- The pump room of a hydraulic machine needs an end wall that lets warm air out.
- Opening: 997 mm wide, between the edge of a 25 mm steel wall and a flat post, and 875 mm high, from the floor plate to the lower edge of the roof's skirt.
- Datum: middle of the opening at the floor.
- The wall is reached from outside only; pumps, cooler and hoses stand at least 80 mm inside it.
- It stays in place for good; access is from another side.
- Load: its own weight and people leaning on it. Motors and pumps inside make it warm and shake it.
- One per machine, 40 a year.

A flat sheet of this size would drum with the pumps. Folding a 40 mm flange along all four edges stiffens it and gives faces for welding to floor, wall and post.

The panel is 3 mm DC01, 995 x 873 mm, laser-cut and folded. It is welded in, since nobody has to take it off, and painted with the base.

It is 2 mm smaller than its opening in width and in height. A panel exactly as large as the opening, folded 1 mm too large, would jam between wall and post, or hold up the roof's skirt. The smaller size leaves 1 mm on each side, which the weld fills, and 2 mm under the skirt.

Warm air collects high up, so the slots are in the upper half, from 555 to 700 mm above the floor. There are eight, each 280 x 10 mm, in two columns of four: 22,400 mm² in all. Rows are 45 mm apart, which leaves 35 mm of sheet between slots, and 80 mm stays between the columns, so the panel remains stiff across the middle.

The slots are cut with the outline, so they need no further operation.

CAD program (FreeCAD, mm):

```python
"""Side panel."""

import FreeCAD as App
import Part
from FreeCAD import Vector

SHEET = 3  # guards, doors and covers


def both(half):
    return (-half, half)


PANEL_DEEP = 40
BASE_Y = (-575, 1545)
DECK_Z = 1200
SILL_Z = (45, 165)
FLOOR_T = 20
FLOOR_Z = SILL_Z[1] + FLOOR_T
TANK_Y = (-190, 520)
ROOF_DROP = 143
PUMP_WALL_H = DECK_Z + SHEET - ROOF_DROP - FLOOR_Z
BACK_POST_T = 25


def block(width, depth, length, radius):
    """A box centred on x = 0, with its two upright edges on y = 0 rounded."""
    box = Part.makeBox(width, depth, length, Vector(-width / 2, 0, 0))
    edges = [e for e in box.Edges
             if abs(e.CenterOfMass.y) < 1e-6 and abs(e.CenterOfMass.z - length / 2) < 1e-6]
    return box.makeFillet(radius, edges)


def folded(width, depth, length, t=SHEET, inside=1.5):
    """Sheet bent to a U section, open toward +y; `inside` is the bend radius in thicknesses."""
    outer = block(width, depth, length, inside * t + t)
    inner = block(width - 2 * t, depth - t, length, inside * t)
    return outer.cut(inner.translated(Vector(0, t, 0)))


def tray(width, height, depth, t=SHEET):
    """A panel with its face on y = 0, centred on x = 0 and standing on z = 0, and four flanges toward +y."""
    half, bend = width / 2, 2.5 * t
    sides = folded(width, depth, height - 2 * bend, t).translated(Vector(0, 0, bend))
    ends = folded(height, depth, width - 2 * bend, t)
    ends = ends.rotated(Vector(0, 0, 0), Vector(0, 1, 0), 90).translated(Vector(bend - half, 0, height / 2))
    return sides.fuse(ends).removeSplitter()


SIDE_PANEL_W = BASE_Y[1] - SHEET - BACK_POST_T - TANK_Y[1]  # the opening, from wall to post
SIDE_PANEL_GAP = 2  # the panel's play in its opening, in width and in height


def air_slots():
    return [Part.makeBox(280, SHEET, 10, Vector(x - 140, 0, 560 + 45 * k - 5))
            for x in both(180) for k in range(4)]


panel = tray(SIDE_PANEL_W - SIDE_PANEL_GAP, PUMP_WALL_H - SIDE_PANEL_GAP, PANEL_DEEP)
panel = panel.cut(air_slots())

result = panel
Part.show(result)
```
